- A cross wall in a plastic boat hull. It ties hull to deck and carries six panel sockets that are plugged by hand.
- Datum: centreline and the hull's flat inner bottom.
- Hull inside: bottom flat to 100 mm out; a step 63 mm high from 111 to 289 mm out, with a narrow hollow outboard of it; sides 313 mm out at the step's height and 323 at 172 high.
- Deck underside: slopes from 323 mm out at 194 high to 180 out at 324; level at 329.
- It crosses two bearers, 10 mm thick, 60 out, 27 high; and two rails, 18 wide, 200 out, from 63 to 79 high.
- Sockets 115 mm out, left and right as seen from the bow. Left: M28, M16 and M22 at 206, 294 and 252 high. Right: M12, M12 and M22 at 206, 244 and 288.
- Two upright stiffeners meet its aft face 80 mm out.
- A switch lead passes on the left. Bilge water must pass. 60 a year.

The wall is bonded to both shells, so it is ASA like them and stretches alike in the sun. A 3 mm plate is routed flat in one setting.

Its outline follows the hull's sides with about 0.3 mm for glue and the deck's a little more loosely, but runs straight across the two outer hollows. Each level edge stands back by 0.3 mm too, so the wall is 328.4 mm high between shells 329 mm apart. At the full 329 mm, with glue under it, it could hold the deck off its joint. The two lower corners are cut off by 12 mm, so bilge water outside the bearers runs past. Between the bearers a straight lower edge would shut water in, more than 20 mm deep, so the wall has a notch there, 24 mm wide and 12 high on the centreline. Slots open downward over bearers and rails, and the wall drops onto them. Each slot is 3.6 mm higher than its neighbour, so the cutter's corner radius doesn't foul it.

The socket holes are 0.5 mm over thread size. Between them a middle window of 140 x 230 mm stops 10 mm short of the stiffeners' centres, so these back up the strip that takes the push of the plugs. Two side windows are 200 x 86 mm; the left one passes the switch lead. The three windows save 65,400 mm2 x 3 mm, about 0.2 kg. About 12 mm of plate remains between the M28 hole and the side window.

The part in build123d (millimetres):

```python
"""Aft bulkhead, drawn flat and seen from the bow: x runs across from the centreline and y up. The hull's inner bottom lies at y = 58."""

import math
from build123d import *

DECK_T, HULL_T = 3, 3
KEEL_Z, JOINT_Z, SHEER_Z, TOP_Z = 55, 230, 255, 390
SIDE_X = 326
HULL_DRAFT = 5
TUNNEL_X = 200
TUNNEL_W = 172
TUNNEL_FLARE = 10
TUNNEL_R = 10
ROOF_Z = 118
BULKHEAD_T = 3
AFT_BULKHEAD_Y = 222
BILGE_Z, SEAT_Z = KEEL_Z + HULL_T, ROOF_Z + HULL_T
GLUE = 0.3  # room for glue at each level edge
AFT_BULKHEAD_TOP = [(180, 382), (170, TOP_Z - DECK_T - GLUE)]
WINDOW, WINDOW_AT, MID_WINDOW, MID_WINDOW_Z = (200, 86), (196, 195), (140, 230), 232
STRINGER_X = 60
STRINGER_T = 10
STRINGER_TOP = KEEL_Z + 30
ROUTED_R = 3.6
DRAIN_NOTCH = (24, 12)  # width, and height above the hull's inner bottom
RAIL_W = 18
RAIL_H = 16
GLAND_D = 16
COUPLING_X, COUPLINGS_Z = 115, {"drive": 264, "power": 310, "mast": 352, "feed": 264, "waste": 302, "valves": 346}  # the sockets: how far out, and their heights from the program's origin
DRIVE_COUPLING = (28, 62)
LOOM_COUPLING = (22, 56)
HOSE_COUPLING = (12, 34)
CUT = Mode.SUBTRACT


def tan(degrees):
    return math.tan(math.radians(degrees))


SIDES = (-TUNNEL_X, TUNNEL_X)
COUPLINGS = {name: Pos(COUPLING_X * (1 if k > 2 else -1), AFT_BULKHEAD_Y, z) * Rot(90, 0, 0) for k, (name, z) in enumerate(COUPLINGS_Z.items())}  # three on the left, three on the right
LOOM_PLACES, HOSE_PLACES = [COUPLINGS["power"], COUPLINGS["valves"]], [COUPLINGS["feed"], COUPLINGS["waste"]]
COUPLING_HOLES = [(COUPLINGS["drive"], DRIVE_COUPLING[0]), (COUPLINGS["mast"], GLAND_D), *((place, LOOM_COUPLING[0]) for place in LOOM_PLACES), *((place, HOSE_COUPLING[0]) for place in HOSE_PLACES)]


def bulkhead_outline(keel, top):
    """Follows the keel body, bridges the sponsons, and rises to the deck; the cut corners let bilge water pass outside the stringers."""

    def tunnel(z):
        return TUNNEL_X - TUNNEL_W / 2 - HULL_T * tan(45 - TUNNEL_FLARE / 2) - (SEAT_Z - z) * tan(TUNNEL_FLARE) - 0.3

    side, seat = SIDE_X - HULL_T - 0.3, SEAT_Z + GLUE
    half = [(tunnel(keel) - 12, keel), (tunnel(keel + 12), keel + 12), (tunnel(seat), seat), (side - (JOINT_Z - seat) * tan(HULL_DRAFT), seat), (side, JOINT_Z), (side, SHEER_Z - 3), *top]
    with BuildSketch() as outline:
        Polygon(*half, *[(-x, z) for x, z in half[::-1]], align=None)
        fillet([v for v in outline.vertices() if abs(v.Y - seat) < 0.01 and abs(v.X) < TUNNEL_X], TUNNEL_R + HULL_T)
        with Locations((-STRINGER_X, keel), (STRINGER_X, keel)):  # it is slotted over the stringers
            RectangleRounded(STRINGER_T + 0.3, 2 * (STRINGER_TOP + ROUTED_R - keel), ROUTED_R, mode=CUT)
    return outline.sketch


with BuildPart() as bulkhead:
    with BuildSketch():
        add(bulkhead_outline(BILGE_Z + GLUE, AFT_BULKHEAD_TOP))
        with Locations(*[(x, SEAT_Z) for x in SIDES]):  # and over the rails
            RectangleRounded(RAIL_W + 0.5, 2 * (RAIL_H + ROUTED_R), ROUTED_R, mode=CUT)
        with Locations((0, BILGE_Z)):  # bilge water between the stringers passes here
            RectangleRounded(DRAIN_NOTCH[0], 2 * DRAIN_NOTCH[1], ROUTED_R, mode=CUT)
        with Locations(WINDOW_AT, (-WINDOW_AT[0], WINDOW_AT[1])):
            RectangleRounded(*WINDOW, 16, mode=CUT)
        with Locations((0, MID_WINDOW_Z)):
            RectangleRounded(*MID_WINDOW, 30, mode=CUT)
        for place, d in COUPLING_HOLES:
            with Locations((place.position.X, place.position.Z)):
                Circle(d / 2 + 0.25, mode=CUT)
    extrude(amount=BULKHEAD_T)

result = bulkhead.part
```
